- Job: turns a tractor's clutch shaft when the hand lever pulls a cable.
- Datum: the shaft's axis and the face of the case boss that it leaves.
- Shaft: steel, 13.95 mm across, standing 7 mm out of the boss. The arm is fixed to it for good and must stay clear of the boss.
- Cable: pulls square to the shaft, 114 mm above its axis and 7 mm out from the boss face. Its screw nipple turns in a 6 mm hole.
- Load: 152 N in the cable at full travel.
- Motion: about 4 degrees, thousands of times a year.
- Outdoors, in mud and rain.
- 3,000 a year.

The cable's height fixes the length, so what remains is a lever that is stiff in its own plane. I laser-cut it from 5 mm S235, which welds well to the shaft, and zinc-plate the two together after welding.

The outline is a band round two circles, 28 mm wide at the shaft and 16 mm at the eye, because the bending grows toward the shaft. There, 152 N x 114 mm = 17.3 N m. Even with the 14.1 mm hole taken out, the section bears about 30 MPa.

With 0.5 mm left to the boss, the shaft's end stands 1.5 mm proud of the arm and gives the weld a corner to fill. The 6 mm eye has 5 mm of steel round it, and is no smaller than the plate is thick, so the laser cuts it cleanly.

The model, in CadQuery:

```python
"""Clutch arm. The origin is on the shaft's axis, in the arm's outer face, 5.5 mm out from the boss; z runs toward the boss."""

import math
import cadquery as cq

CONTROL_D = 14
ARM_T = 5
CLUTCH_ARM = 114

hub_r, tip_r = 14, 8

# The straight sides touch both end circles at this angle above the x axis
a = math.asin((hub_r - tip_r) / CLUTCH_ARM)
hub_x, hub_y = hub_r * math.cos(a), hub_r * math.sin(a)
tip_x, tip_y = tip_r * math.cos(a), CLUTCH_ARM + tip_r * math.sin(a)

plate = (
    cq.Workplane("XY")
    .moveTo(hub_x, hub_y)
    .lineTo(tip_x, tip_y)
    .threePointArc((0, CLUTCH_ARM + tip_r), (-tip_x, tip_y))
    .lineTo(-hub_x, hub_y)
    .threePointArc((0, -hub_r), (hub_x, hub_y))
    .close()
    .moveTo(0, 0)
    .circle((CONTROL_D + 0.1) / 2)
    .moveTo(0, CLUTCH_ARM)
    .circle(6 / 2)
    .extrude(ARM_T)
)

result = plate
```
